A hand brace has a wooden head that stays still while the crank turns beneath it. This part carries the head on the crank's end journal. Lengths count from its face on the thrust bearing.

- Journal: 9.94 mm across, running right through. A retaining clip 14 mm across has its near face at 23.8 mm; allow 0.3 mm of end play.
- Thrust washer on the datum face: 16 mm outside, 10.2 mm hole.
- Wooden pad: 70 mm across, with a centring spigot 57.4 mm across and 2.5 mm high. The spigot's face seats at 23.5 mm.
- Three 3.5 × 16 countersunk wood screws enter from the crank side, evenly spaced at 20 mm radius. They need at least 11 mm in the wood.
- Fingers curl behind the pad and round the neck.
- Push on the pad: 300 N.
- Used outdoors; 5,000 a year.

The part is a wide flange on a slim neck. Turned from bar, it would lose about half a kilogram of chips, so I cast it in ductile iron and machine the fitting faces.

The neck grows from 19 to 21 mm across, which gives draft and covers the 16 mm washer. A 7 mm radius leads it into the flange, where fingers rest. The 10 mm bore leaves 0.06 mm of play on the journal and is 23.5 mm long, so the clip has its 0.3 mm.

The flange is 69 mm across, just inside the pad's edge. A recess 58 mm across and 2.5 mm deep centres the spigot with 0.3 mm all round. The web beneath it is 4.5 mm thick, so a 16 mm screw still has 11.5 mm in the wood. The 3.8 mm screw holes are countersunk from the neck side, to keep the heads away from the fingers.

The model, in CadQuery:

```python
"""Quill."""

import cadquery as cq

JOURNAL_D = 10
STEM_D, STEM_ROOT_D, STEM_L, STEM_R = 19, 21, 19, 7
FLANGE_D, FLANGE_H, FLANGE_R, FLANGE_EDGE = 69, 7, 5, 0.6
WEB, RECESS_D = 4.5, 58  # the recess centres the pad
SCREW_D = 3.5
SCREW_CIRCLE = 20
SCREWS = 3
SCREW_HOLE = 3.8


def make_quill_body():
    root, rim = (STEM_ROOT_D / 2, STEM_L), (FLANGE_D / 2 - 0.5, STEM_L)
    return (
        cq.Workplane("XZ")
        .polyline([(0, 0), (STEM_D / 2, 0), root, rim, (FLANGE_D / 2, STEM_L + FLANGE_H), (0, STEM_L + FLANGE_H)])
        .close()
        .revolve(360, (0, 0, 0), (0, 1, 0))
        .edges("%CIRCLE")
        .filter(lambda e: abs(e.radius() - root[0]) < 1e-4)
        .fillet(STEM_R)
        .edges("%CIRCLE")
        .filter(lambda e: abs(e.radius() - rim[0]) < 1e-4)
        .fillet(FLANGE_R)
    )


quill = (
    make_quill_body()
    .faces(">Z")
    .edges()
    .chamfer(FLANGE_EDGE)
    .faces(">Z")
    .workplane(origin=(0, 0, 0))
    .cboreHole(JOURNAL_D, RECESS_D, FLANGE_H - WEB)
)

# countersunk from below, with room for the screw head through the stem fillet
screw_hole = (
    cq.Workplane("XZ")
    .polyline([
        (0, 0),
        (SCREW_D, 0),
        (SCREW_D, STEM_L),
        (SCREW_HOLE / 2, STEM_L + SCREW_D - SCREW_HOLE / 2),
        (SCREW_HOLE / 2, STEM_L + FLANGE_H),
        (0, STEM_L + FLANGE_H),
    ])
    .close()
    .revolve(360, (0, 0, 0), (0, 1, 0))
    .val()
)
screw_holes = (
    cq.Workplane("XY")
    .polarArray(SCREW_CIRCLE, 0, 360, SCREWS)
    .eachpoint(lambda loc: screw_hole.moved(loc))
)

result = quill.cut(screw_holes)
```
